- Stiff rim for an electrical cabinet and for its door: one on each, facing each other across the seal.
- Datum: the common outline of box and door, 680 wide and 736 high, both of 1.5 mm sheet.
- A self-adhesive lip seal lies from 9 to 17 inside the outline. It pushes back with about 30 N all round.
- The lock's tongue turns behind the cabinet's rim and reaches to 19 from the outline.
- A mounting plate 600 wide and 620 high goes in through the opening afterwards, its middle 25 above the cabinet's.
- Damp air with lint.
- 240 a year.

The seal wants one flat, unbroken face all round. A ring cut in one piece has no corner joints to dress, which four welded strips would have. It is 3 mm DC01, twice the sheet it is welded to, so the lock can pull at one side without bending the edge.

The rim is 30 wide. The seal's foot needs 17 of that, and the lock's tongue overlaps the rim by 11. Much wider would not do: the mounting plate's top edge comes to 335 above the middle, and the opening ends at 338.

Outside it follows the 680 × 736 outline with 3 mm corners; the opening is 620 × 676 with 5 mm corners. There are no holes, so the same ring serves box and door. It is laser-cut flat and never folded.

CAD program (CadQuery, mm):

```python
"""Cabinet frame. One is welded to the cabinet's rim and one to the door's; the gasket lies between them."""

import cadquery as cq

CAB_W = 680
CAB_H = 736
FRAME_W = 30
FRAME_T = 3


def slab(w, h, r, z0, z1):
    """A rectangle with rounded corners, from z0 to z1."""
    return (
        cq.Workplane("XY")
        .workplane(offset=z0)
        .rect(w, h)
        .extrude(z1 - z0)
        .edges("|Z")
        .fillet(r)
    )


result = slab(CAB_W, CAB_H, 3, 0, FRAME_T).cut(
    slab(CAB_W - 2 * FRAME_W, CAB_H - 2 * FRAME_W, 5, 0, FRAME_T)
)
```
